A lever that opens food flaps turns on a 16 mm shaft. A gear motor holds the shaft's rear end; this part supports it in front. Datum: the shaft's axis.

- It stands against the front edge of a 3 mm stainless shelf, square to the shaft. The shelf's top lies 11 mm below the axis.
- It takes a snap-in polymer bush: 18 mm outside, made for 3 mm sheet, with a flange of 24 mm in front and a snap lip of 19 mm behind.
- A rack turns above; 25 mm over the axis are free.
- Slow swings of 85 degrees. A user who pushes the lever with 100 N loads the bush with 330 N, up or down.
- Food drips, steam and detergent.
- 400 a year.

The bush snaps into 3 mm sheet, so the lug is a flat piece of that gauge, in 304 to match the shelf.

Its hole is 18 mm, laser cut and then reamed, since the bush's fit sets the shaft's play. The outline is a trapezium, 40 mm wide at the foot and 24 mm at the top. It ends 15 mm above the axis, which leaves 6 mm over the hole and stays below the rack.

The foot reaches 16 mm below the axis. It covers the full thickness of the shelf's edge and stands 2 mm below it, so there is a corner to weld on top and underneath. Under the hole the top bead is kept to 1 mm, since the bush's snap lip passes only 1.5 mm above the shelf.

Beside the hole about 14 x 3 mm of metal remain, and 330 N makes 8 MPa there. The wide foot is for the weld, not for strength.

CAD program (CadQuery, mm):

```python
"""Flap lug."""

import cadquery as cq

PLATE = 3.04
SHAFT_D = 16

outline = (
    cq.Sketch()
    .polygon([(-20, -16), (20, -16), (12, 15), (-12, 15), (-20, -16)])
    .vertices("<Y")
    .fillet(2)
    .reset()
    .vertices(">Y")
    .fillet(6)
    .reset()
    .circle((SHAFT_D + 2) / 2, mode="s")
)

result = cq.Workplane("XY").placeSketch(outline).extrude(-PLATE)
```
